- Friction ring between the steel shoes of a centrifugal clutch and the aluminium bell round them.
- Datum: the bell's open edge. The bell's bore is 53 mm, down to a ledge 9 mm in.
- The shoes measure 49.6 mm across at rest and fill the first 7 mm from the datum. At idle they must not touch; from about 4,200 rpm they must grip.
- Torque: 3.5 N m in steady drive at 9,840 rpm, and up to 7 N m while gripping.
- Slip at each start makes heat and dust.
- 60 a year.

Steel shoes rubbing straight on aluminium would tear it, so the ring must be a material that bears heat, rubs dry and takes glue. Phenolic laminate does all three, and comes as tube that only needs turning and boring.

The bore is 50 mm, which leaves the resting shoes 0.2 mm a side. A wider gap would make them bend further before they grip. The outside is 52.9 mm, so 0.05 mm of glue fits all round, and the wall is 1.45 mm.

At 7 N m the glue carries 265 N on about 1,500 mm², or 0.2 MPa, so no pins are needed. The ring fills the bore to the ledge. Its 9 mm reach 2 mm past the 7 mm shoes on the ledge's side. At the open edge ring and shoes end level, and the ring's 0.3 mm chamfer there leaves the shoes 6.7 mm of their width to rub on.

The model, in build123d:

```python
"""Clutch liner."""

from build123d import *

LEAD_IN = 0.3
CLUTCH_D = 50
LINER_H = 9


def half_section(*corners, edge=LEAD_IN, sharp=0):
    """The section of a turned part from (diameter, z) corners, with its square outside corners broken, but for those on the diameter that stays sharp."""
    points = [Vector(d / 2, 0, z) for d, z in corners]
    ring = list(zip(points[-1:] + points, points, points[1:] + points[:1]))
    sense, outline = sum(p.cross(q).Y for _, p, q in ring), []
    for before, p, after in ring:
        a, b = (p - before).normalized(), (after - p).normalized()
        broken = edge and 2 * p.X not in (0, sharp) and abs(a.dot(b)) < 0.01 and a.cross(b).Y * sense > 0 and min((p - before).length, (after - p).length) > 2.9 * edge
        outline += [p - a * edge, p + b * edge] if broken else [p]
    return Face(Wire.make_polygon(outline))


def ring_section(bore, outside, length, edge=LEAD_IN):
    return half_section((bore, 0), (outside, 0), (outside, length), (bore, length), edge=edge)


bore = CLUTCH_D
outside = CLUTCH_D + 2.9
length = LINER_H

with BuildPart() as bush:
    revolve(ring_section(bore, outside, length), Axis.Z)

result = bush.part
```
